Please design the bearing for a swinging stop lever on a robot base. The lever is steel, 25 mm thick, with an 18 mm hole. It swings 14° to each side whenever the column's dog passes, and must fall over freely even after months without attention.

The base offers a machined pad with an M10 thread, square to it. The lever lies against the pad, and an M10 cap screw with a 16 mm head comes in from the front. That screw has to be fully tight while the lever stays loose. When the stop is hit, the pivot carries about 3 kN sideways. Dust and spatter get in. We build 400 robots a year, with one lever each.

The screw can only be tight if it clamps something other than the lever. So the bush runs right through to the pad and is 25.5 mm long under its collar, which leaves the 25 mm lever 0.5 mm of end play.

Phosphor bronze runs against the steel lever with little or no grease. The outside is 17.9 mm, for 0.1 mm of play in the 18 mm hole. At 3 kN the pressure is 3,000 / (17.9 × 25) = 6.7 MPa, which is light for a slow swing.

The 10.5 mm bore clears the screw's shank, but not the fillet under its head, which may be 11.2 mm across. A sharp edge at the collar could hold the head off its seat, so the bore has a 0.6 mm chamfer there, 11.7 mm across at the mouth. That clears the fillet even when the screw sits 0.25 mm to one side, against the bore. A collar 28 mm across and 3.5 mm thick keeps the lever on and gives the screw head its seat. Everything is concentric, so the bush is turned from bar and parted off.

CAD program (CadQuery, mm):

```python
"""Pivot bush."""

import cadquery as cq

STOP_T = 25
LEAD_IN = 0.5

PIVOT_BUSH = [
    (5.25, 0),
    (8.95 - 0.3, 0),
    (8.95, 0.3),
    (8.95, STOP_T + 0.5),
    (14, STOP_T + 0.5),
    (14, STOP_T + 4 - LEAD_IN),
    (14 - LEAD_IN, STOP_T + 4),
    (5.25 + 0.6, STOP_T + 4),  # the last chamfer clears the fillet under the screw's head
    (5.25, STOP_T + 4 - 0.6),
]

result = (
    cq.Workplane("XZ")
    .polyline(PIVOT_BUSH)
    .close()
    .revolve(360, (0, 0, 0), (0, 1, 0))
)
```
